We need a cover for the plugs on the arm's elbow servo, to keep off drips and stop the moving leads from tugging at them.

Measure from the elbow axis, along the forearm and up from it. The servo's plug face is 16 mm up and 36 mm wide, from 13 mm behind the axis to 41 mm ahead. It has M2.5 threads 18 mm ahead, 12 mm each side. Allow 8 mm above the face for plugs.

Six 2 mm cores arrive from behind, side by side, 12.5 mm wide in all, and flex as the elbow turns through 130°. One 5 mm lead leaves forward, 3 mm right of centre. The plugs are already connected when your cover goes on. Plates turn past 20 mm each side of centre, and nothing may stand more than 35 mm from the axis. 40 a year.

Since the leads are plugged in first, the cover must drop over them. I make a small box with its lead openings open at the bottom: 14 mm wide at the back for the six cores and 6.5 mm at the front for the single lead.

The box has 2 mm walls and roof and leaves 9 mm over the servo's face. At 34 mm wide it clears the turning plates by 3 mm each side. A flange runs forward to the two screws, outside the box where a driver can reach them.

The flexing cores must be held before they reach the plugs. A bridge over the rear opening takes a cable tie round them, and a second saddle stands on the roof. The two lead openings reach down to the servo's face and drain the box; a 2 mm hole in the front wall, 6 mm above that face, only helps them.

A bridge, a saddle and a hollow box in one piece suit laser-sintered PA12, and 40 a year would not justify a mould with the slides these need.

The model, in build123d:

```python
"""Elbow hood."""

import math
from collections import namedtuple
from build123d import *

SIDES = (-1, 1)
CLEAR = {2: 2.2, 2.5: 2.7, 3: 3.4, 4: 4.5, 5: 5.5, 6: 6.6, 8: 9, 10: 10.5}  # clearance hole for each thread
COVER = 2
Servo = namedtuple("Servo", "nose tail width depth horn thread stations rows")
ELBOW_SERVO = Servo(13, 41, 32, 36, 22, 2.5, (-18, -34), 12)


def facing(point, way, x=None):
    return Location(Plane(point, x_dir=x, z_dir=way))


def on_sides(points, y, way=1):
    """Places (x, z) on both sides, which look outward or, with way -1, inward."""
    return [facing((x, side * y, z), (0, side * way, 0), (1, 0, 0)) for side in SIDES for x, z in points]


def within(frames, places):
    return [frame * place for frame in (frames if isinstance(frames, list) else [frames]) for place in places]


def servo_side_holes(servo, stations, y):
    return on_sides([(x, side * servo.rows) for x in stations for side in SIDES], y)


ACROSS = facing((0, 0, 0), (0, 1, 0), (1, 0, 0))
ELBOW_CASE = ACROSS * Rot(0, 0, 180)  # its tail points along the forearm
HOOD_SCREWS = servo_side_holes(ELBOW_SERVO, ELBOW_SERVO.stations[:1], ELBOW_SERVO.width / 2 + COVER)[2:]


def outline(points):
    """A face through the corners (u, v); a third number rounds that corner."""
    corners, turns = [Vector(*p[:2]) for p in points], []
    for k, point in enumerate(points):
        here, radius = corners[k], point[2] if len(point) > 2 else 0
        back, ahead = (corners[k - 1] - here).normalized(), (corners[(k + 1) % len(points)] - here).normalized()
        if radius:
            half = math.radians(back.get_angle(ahead)) / 2
            reach, inset = radius / math.tan(half), radius / math.sin(half) - radius
            turns.append((here + back * reach, here + (back + ahead).normalized() * inset, here + ahead * reach))
        else:
            turns.append((here,))
    edges = []
    for turn, following in zip(turns, turns[1:] + turns[:1]):
        if len(turn) > 1:
            edges.append(Edge.make_three_point_arc(*turn))
        if (following[0] - turn[-1]).length > 1e-6:
            edges.append(Edge.make_line(turn[-1], following[0]))
    return Face(Wire(edges))


def rectangle(u0, u1, v0, v1, radius=0):
    return outline([(u0, v0, radius), (u1, v0, radius), (u1, v1, radius), (u0, v1, radius)])


def push(face, plane, a, b, mode, at):
    place = at * Location(plane) * Pos(0, 0, min(a, b))
    extrude(place * face, amount=abs(b - a), dir=Plane(place).z_dir, mode=mode)


def along_x(face, a, b, mode=Mode.ADD, at=Pos()):
    """Extrudes a face drawn in (y, z) from x = a to b; likewise along_z for (x, y)."""
    push(face, Plane.YZ, a, b, mode, at)


def along_z(face, a, b, mode=Mode.ADD, at=Pos()):
    push(face, Plane.XY, a, b, mode, at)


def block(xs, ys, zs, mode=Mode.ADD, at=Pos()):
    along_z(rectangle(*xs, *ys), *zs, mode, at)


def boss(places, d, height, mode=Mode.ADD):
    with Locations(*places):
        Cylinder(d / 2, abs(height), align=(Align.CENTER, Align.CENTER, Align.MIN if height > 0 else Align.MAX), mode=mode)


def drill(places, d, depth):
    """Holes from each place into the work; a negative depth counterbores above it."""
    boss(places, d, -depth, Mode.SUBTRACT)


top, wide = ELBOW_SERVO.width / 2, ELBOW_SERVO.depth / 2 - 1
with BuildPart() as hood:  # over the servo's plugs
    along_z(rectangle(-10, 24, -wide, wide, 2), top, top + COVER)
    along_z(rectangle(-10, 14, -wide, wide, 2), top, top + 11)
    along_z(rectangle(-8, 12, 2 - wide, wide - 2, 1), top, top + 9, Mode.SUBTRACT)
    for y, width, xs in ((0, 14, (-10, -7)), (-3, 6.5, (11, 24))):  # open below, so it goes on over the plugged-in leads
        along_x(rectangle(y - width / 2, y + width / 2, top - 9, top + 9, 3), *xs, Mode.SUBTRACT)
    along_x(rectangle(-11, 11, top + 10, top + 15, 1) - rectangle(-8, 8, top + 11, top + 13), -10, -5)  # a cable tie through this bridge holds the cores
    along_z(rectangle(0, 13, 6, wide - 2, 1), top + 10, top + 14)  # saddle for a cable tie
    block((0, 13), (9, 12), (top + 11, top + 12.5), Mode.SUBTRACT)
    drill([facing((14, 11, top + 6), (1, 0, 0))], 2, COVER)  # drain
    drill(within(ELBOW_CASE, HOOD_SCREWS), CLEAR[2.5], COVER)

result = hood.part
```
